A small servo motor in a robot's forearm drives the wrist through a toothed belt with fixed pulley centres at the far end. This part holds the motor and lets a fitter tension the belt.

- Datum: motor axis, and the floor of a shallow pocket in the forearm; x runs along the forearm, close to the belt's line.
- The pocket is 7 mm deep and tapers at both ends: its corners lie at (−58.5, ±22.4), (−34.1, ±31), (33.2, ±31) and (52.5, ±7.2) mm, rounded to 7.5 mm.
- M4 threads in the floor at (−46, ±14) and (41, 0) mm.
- A window in the floor, x −39 to 34 and y ±31.5 mm, lets the motor hang through.
- Motor: 1.25 kg, 60 mm square, pilot 50 mm by 3 mm high, four M5 screws on a 70 mm circle at 45°, entering from the motor's side.
- The pulley starts 10.5 mm above the floor.
- Belt adjustment: ±2 mm.
- Belt force: up to 65 N, plus tension.
- 500 a year, under a cover.

Height is scarce here. The pulley starts 10.5 mm above the floor, and nothing should stand up into the belt's plane. A 5 mm plate with the 4 mm heads of its M4 screws stays 1.5 mm below that, and still gives the motor's M5 screws one diameter of thread. Those threads need steel, so the plate is S235, laser-cut, tapped, tumbled and zinc plated.

The window is wider than the plate, so the plate bears on the floor only at its two ends. It is 106 mm long to reach past the window there, and 61 mm wide to back the motor's flange.

Three slots, 4.5 mm wide with 4 mm between end centres, give the ±2 mm along the belt. Two screws at one end and one at the other keep it from twisting under the belt's pull. The 50.3 mm hole takes the motor's pilot. All corners are rounded, to sit in a milled pocket.

The part in CadQuery (millimetres):

```python
"""Bend motor plate."""

import cadquery as cq

CLEAR = {3: 3.4, 4: 4.5, 5: 5.5, 6: 6.6, 8: 9, 10: 11, 16: 18}

BEND_MOTOR = {"pilot": 50, "circle": 70, "screw": 5}
SLED = [(-56, -22), (-32, -30.5), (31, -30.5), (50, -7), (50, 7), (31, 30.5), (-32, 30.5), (-56, 22)]
SLED_CORNER = 7
SLED_T, SLED_PLAY = 5, 2
SLED_SCREW = 4
SLED_SCREWS = [(-46, -14), (-46, 14), (41, 0)]

slot_width = max(CLEAR[SLED_SCREW], 0.75 * SLED_T)

# it carries a motor, and its slots tension the belt
plate = (
    cq.Workplane("XY")
    .polyline(SLED)
    .close()
    .extrude(SLED_T)
    .edges("|Z")
    .fillet(SLED_CORNER)
)

pilot = cq.Workplane("XY").circle(BEND_MOTOR["pilot"] / 2 + 0.15).extrude(SLED_T)

slots = (
    cq.Workplane("XY")
    .pushPoints(SLED_SCREWS)
    .slot2D(2 * SLED_PLAY + slot_width, slot_width)
    .extrude(SLED_T)
)

motor_taps = (
    cq.Workplane("XY")
    .polarArray(BEND_MOTOR["circle"] / 2, 45, 360, 4)
    .circle(BEND_MOTOR["screw"] / 2)
    .extrude(SLED_T)
)

result = plate.cut(pilot).cut(slots).cut(motor_taps)
```
